- Holds a wide-angle camera that tilts from 20° down to 100° up beside a larger camera.
- Datum: the tilt axis, at the larger camera's side face; distances run outward along the axis.
- Fixed M5 axle screw, put in from the outer end, head 8.5 across. Two 5 x 11 x 5 bearings sit at 1 to 6 and 13 to 18.
- GT3 belt, 3 mm pitch, 6 wide, at 1.8 to 7.8; 27 teeth, to match the servo's pulley. Pull up to 190 N.
- Camera board 32 square, centred at 32, on a front lid that starts 21 ahead of the axis. The lid's four posts take screws from behind, 18.3 each side of 32, 20.8 up and 19.8 down.
- Camera lead with plug, 9.3 x 3.2, leaves the back at 41, through a slit grommet for an 11 hole in a 4 wall.
- Blanking grommet for a 9 hole in a 2 wall, in the outer side on the tilt axis.
- Lamp strip 54 x 14 below, centred at 37.5.
- Drips, dust. 100 a year.

Belt pulley, bearing tube and camera box all turn together, so I print them as one piece of PA12, with the teeth upright for accuracy. No joint then has to carry the belt's torque.

The 27 teeth stand on the box's inner side. A 28 mm flange guides the belt on one edge, and the box itself on the other. A 17 mm boss inside the box carries the outer bearing; the inner one sits within the pulley. Printed seats are not press-fit accurate, so they are 11.2 mm and the bearings are bonded in.

A 9 mm way through the outer wall admits the axle screw. The box is 47 mm wide and 51 mm high with 2 mm walls. Its back is 4 mm, so the lid's screw heads can be sunk 2 mm, and an 11 mm hole there passes the plug. A ledge underneath holds the lamp.

Against drips and dust, a blanking grommet closes the axle screw's way, and a slit grommet closes round the camera lead. Lying dry on the 2 mm rim, the lid would let drips creep in, so a 1 mm bead of silicone goes round the rim just before the lid is screwed on. I choose a neutral-cure one, which gives off no acid to corrode the camera board. To reach the camera later, the bead is cut with a thin blade, and a fresh one is laid.

The part in build123d (millimetres):

```python
"""Wide housing. x runs outward along the tilt axis, with the brief's datum at x = 13; -y is ahead and z is up."""

from math import asin, degrees, hypot, pi
from build123d import *

X, Y, Z = Vector(1, 0, 0), Vector(0, 1, 0), Vector(0, 0, 1)
SIDES = (-1, 1)
BELT_PITCH = 3
TOOTH_H = 1.14
TOOTH_RADII = (0.85, 1.52, 0.25)
TOOTH_OFFSET = 0.61
PITCH_LINE = 0.381
GROOVE_PLAY = 0.1  # all round the tooth
TILT_BEARING = (5, 11, 5)
WIDE_X = (21.5, 68.5)
WIDE_DEPTH = (-23, 26)
WIDE_HEIGHT = (-25, 26)
WIDE_WALL = 2
WIDE_MID = sum(WIDE_X) / 2
WIDE_POSTS = [(WIDE_MID + s * 18.3, z) for s in SIDES for z in (-19.8, 20.8)]
TILT_TEETH = 27
TILT_BELT_X = 14.8
TILT_SEATS = (14, 26)
TILT_FLANGE_D = 28
AXLE_WAY = 9
WIDE_LEAD_AT = (54, 0)
WIDE_GROMMET = (4.5, 11, 13)
WIDE_BACK_T = 4
LEDGE_H = 14.5
LAMP_X = (-15, 50.5)


def outline(*corners):
    """A closed sketch through corners (u, v) or (u, v, radius)."""
    with BuildSketch() as sketch:
        points = [c[:2] for c in corners]
        area = sum(a[0] * b[1] - b[0] * a[1] for a, b in zip(points, points[1:] + points[:1]))
        Polygon(*(points if area > 0 else points[::-1]), align=None)
        for corner in corners:
            if len(corner) > 2:
                fillet(sketch.vertices().sort_by_distance(corner[:2])[0], corner[2])
    return sketch.sketch


def rect(u, v, r=0):
    """A rectangle from u[0] to u[1] and v[0] to v[1], with corner radius r."""
    return outline(*[(a, b, r) if r else (a, b) for a, b in ((u[0], v[0]), (u[1], v[0]), (u[1], v[1]), (u[0], v[1]))])


def circles(places, d):
    with BuildSketch() as sketch:
        with Locations(*places):
            Circle(d / 2)
    return sketch.sketch


def pad(axis, span, sketch, mode=Mode.ADD):
    """Extrudes a sketch along an axis from span[0] to span[1]. It is drawn in (y, z), (x, z) or (x, y)."""
    plane = {"x": Plane.YZ.offset(span[0]), "y": Plane.XZ.offset(-span[0]), "z": Plane.XY.offset(span[0])}[axis]
    extrude(plane * sketch, amount=span[1] - span[0], dir={"x": X, "y": Y, "z": Z}[axis], mode=mode)


def cut(axis, span, sketch):
    pad(axis, span, sketch, Mode.SUBTRACT)


def pulley_radius(teeth):
    """Tip radius of a GT3 pulley."""
    return BELT_PITCH * teeth / (2 * pi) - PITCH_LINE


def pulley_groove(tip):
    """The belt's tooth with its clearance, sunk into a pulley of this radius from the +x side."""
    bottom, flank = (r + GROOVE_PLAY for r in TOOTH_RADII[:2])
    lean = degrees(asin(TOOTH_OFFSET / (flank - bottom)))  # where the two arcs meet
    with BuildSketch() as sketch:
        with BuildLine():
            floor = CenterArc((tip - TOOTH_H + TOOTH_RADII[0], 0), bottom, 180 - lean, 2 * lean)
            side = JernArc(floor @ 1, floor % 1, flank, 100 - lean)
            other = mirror(side, about=Plane.XZ)
            Line(side @ 1, other.edge() @ 1)
        make_face()
    return sketch.sketch


def pulley_section(teeth):
    """GT3 grooves, 1.24 deep and 2.0 wide, with the belt's root radius at their mouths."""
    tip = pulley_radius(teeth)
    groove = pulley_groove(tip)
    with BuildSketch() as sketch:
        Circle(tip)
        with PolarLocations(0, teeth):
            add(groove, mode=Mode.SUBTRACT)
        fillet([v for v in vertices() if abs(hypot(v.X, v.Y) - tip) < 1e-3], TOOTH_RADII[2])
    return sketch.sketch


w, front = WIDE_WALL, WIDE_DEPTH[0] + WIDE_WALL
seat, width = TILT_BEARING[1] + 0.2, TILT_BEARING[2]  # the bearings are bonded into their printed seats
ledge = (LAMP_X[1] - 17.5, LAMP_X[1] + 17.5)
with BuildPart() as housing:
    pad("y", (front, WIDE_DEPTH[1]), rect(WIDE_X, WIDE_HEIGHT, 0.8))  # its front rim takes a 1 mm bead of neutral-cure silicone under the lid
    cut("y", (front, WIDE_DEPTH[1] - WIDE_BACK_T), rect((WIDE_X[0] + w, WIDE_X[1] - w), (WIDE_HEIGHT[0] + w, WIDE_HEIGHT[1] - w)))
    # pulley and bearing boss
    pad("x", (TILT_SEATS[0] - 0.4, TILT_BELT_X - 0.2), circles([(0, 0)], TILT_FLANGE_D))
    pad("x", (TILT_BELT_X - 0.2, WIDE_X[0]), pulley_section(TILT_TEETH))
    pad("x", (WIDE_X[0], TILT_SEATS[1] + width), circles([(0, 0)], 17))
    cut("x", (0, WIDE_X[1]), circles([(0, 0)], AXLE_WAY))
    cut("x", (0, TILT_SEATS[0] + width), circles([(0, 0)], seat))
    cut("x", (TILT_SEATS[1], TILT_SEATS[1] + width), circles([(0, 0)], seat))
    # the lamp's ledge
    pad("y", (WIDE_DEPTH[0] + 9, WIDE_DEPTH[0] + 13), rect(ledge, (WIDE_HEIGHT[0] - LEDGE_H, WIDE_HEIGHT[0])))
    pad("y", (WIDE_DEPTH[0] + 6, WIDE_DEPTH[0] + 9), rect(ledge, (WIDE_HEIGHT[0] - LEDGE_H, WIDE_HEIGHT[0] - LEDGE_H + 1.2)))
    pad("y", (WIDE_DEPTH[0] + 13, WIDE_DEPTH[0] + 17), rect(ledge, (WIDE_HEIGHT[0] - 6, WIDE_HEIGHT[0])))
    pad("z", (WIDE_HEIGHT[0] - 3, WIDE_HEIGHT[0]), rect((WIDE_MID - 5, WIDE_MID + 5), (-2.7, 1.7)))  # a bridge for a cable tie
    cut("z", (WIDE_HEIGHT[0] - 1.5, WIDE_HEIGHT[0]), rect((WIDE_MID - 2, WIDE_MID + 2), (-2.7, 1.7)))
    cut("z", (WIDE_HEIGHT[1] - 0.8, WIDE_HEIGHT[1]), rect((WIDE_MID - 6.5, WIDE_MID + 6.5), (-2.7, 1.7), 1))  # a recess in its top
    cut("y", (0, WIDE_DEPTH[1]), circles(WIDE_POSTS, 2.5))
    cut("y", (WIDE_DEPTH[1] - 2, WIDE_DEPTH[1]), circles(WIDE_POSTS, 4.6))
    cut("y", (0, WIDE_DEPTH[1]), circles([WIDE_LEAD_AT], WIDE_GROMMET[1]))

result = housing.part
```
